The 17 kg battery of a mobile robot, 140 x 390 mm in plan and 160 high, with its edges rounded to 4 mm, needs a seat on the cast chassis that stops it from sliding across its narrow side. Taken from the battery's centre, four pads of 22 mm lie at ±55 along the narrow side and ±120 along the long one, and two M6 threads at the same height lie on the long centreline at ±214, shared with a hold-down strap 40 mm wide. Hard stops push the battery sideways with less than 50 N. Build rate is 2,000 a year.

The pads carry the weight, so the tray only has to spread it and hold the battery in place. I cut it from 2 mm galvanised sheet and bend up two sides.

The sides are 141 mm apart inside, half a millimetre clear of the battery on each side, and stand 22 mm above the tray's floor. They run over the middle 300 mm of its length, so 50 N is spread along a long edge. The bend's inside radius is 2 mm.

Beyond the sides the floor narrows to a 40 mm tongue at each end, as wide as the strap, with a 6.6 mm hole at ±214. The strap's feet lie on these tongues, so one M6 screw at each end holds both parts. The ends have no upright walls, because the strap runs down there.

The part in build123d (millimetres):

```python
"""Battery tray."""

from math import radians, tan
from build123d import *

BATTERY = (140, 390, 160)
STRAP_W = 40
STRAP_Y = 214
SHEET = 2
LOW = (Align.CENTER, Align.CENTER, Align.MIN)
CUT = Mode.SUBTRACT
SIDES = (-1, 1)
PASS = {3: 3.4, 4: 4.5, 5: 5.5, 6: 6.6, 8: 9, 10: 11}  # ISO 273, medium


def mirrored(places):
    return [(x, side * y) for side in SIDES for x, y in places]


def slope(angle):
    return tan(radians(angle))


def polygon(points, radius=0):
    area = sum(a[0] * b[1] - a[1] * b[0] for a, b in zip(points, points[1:] + points[:1]))
    with BuildSketch() as s:
        Polygon(*(points if area > 0 else points[::-1]), align=None)
        if radius:
            fillet(s.vertices(), radius)
    return s.sketch


def pad(sketch, start, end, taper=0, mode=Mode.ADD, on=Plane.XY):
    """Extrudes a sketch between two levels of a plane; with taper it narrows toward the end."""
    faces = [on.offset(start) * (f if f.normal_at().Z * (end - start) > 0 else -f) for f in sketch.faces()]
    return extrude(faces, amount=abs(end - start), taper=taper, mode=mode)


def posts(places, d, start, end, taper=0, mode=Mode.ADD, on=Plane.XY):
    """Round bosses between two levels of a plane, d across at their end."""
    root = d + 2 * abs(end - start) * slope(taper)
    with Locations(*(on.location * Location((*p, start), (0 if end > start else 180, 0, 0)) for p in places)):
        if taper:
            return Cone(root / 2, d / 2, abs(end - start), align=LOW, mode=mode)
        return Cylinder(d / 2, abs(end - start), align=LOW, mode=mode)


def holes(places, d, start, end, on=Plane.XY):
    posts(places, d, start, end, mode=CUT, on=on)


def both_sides(half):
    return half + [(-y, z) for y, z in half[::-1]]


def folded(line, t, start, end, on):
    """Sheet of thickness t about a middle line, bent to an inside radius of t."""
    with BuildSketch() as s:
        with BuildLine():
            FilletPolyline(*line, radius=1.5 * t)
        trace(line_width=t)
    return pad(s.sketch, start, end, on=on)


TRAY_LINE = [(-BATTERY[0] / 2 - 1.5, 24), (-BATTERY[0] / 2 - 1.5, 1), (BATTERY[0] / 2 + 1.5, 1), (BATTERY[0] / 2 + 1.5, 24)]

with BuildPart() as p:
    folded(TRAY_LINE, SHEET, 45 - BATTERY[1] / 2, BATTERY[1] / 2 - 45, Plane.XZ)
    half = both_sides([(BATTERY[0] / 2 - 8, BATTERY[1] / 2 - 46), (BATTERY[0] / 2 - 8, BATTERY[1] / 2 - 25), (STRAP_W / 2, BATTERY[1] / 2), (STRAP_W / 2, STRAP_Y + 11)])
    for side in SIDES:
        pad(polygon([(x, side * y) for x, y in half]), 0, SHEET)
    holes(mirrored([(0, STRAP_Y)]), PASS[6], 0, SHEET)

result = p.part
```
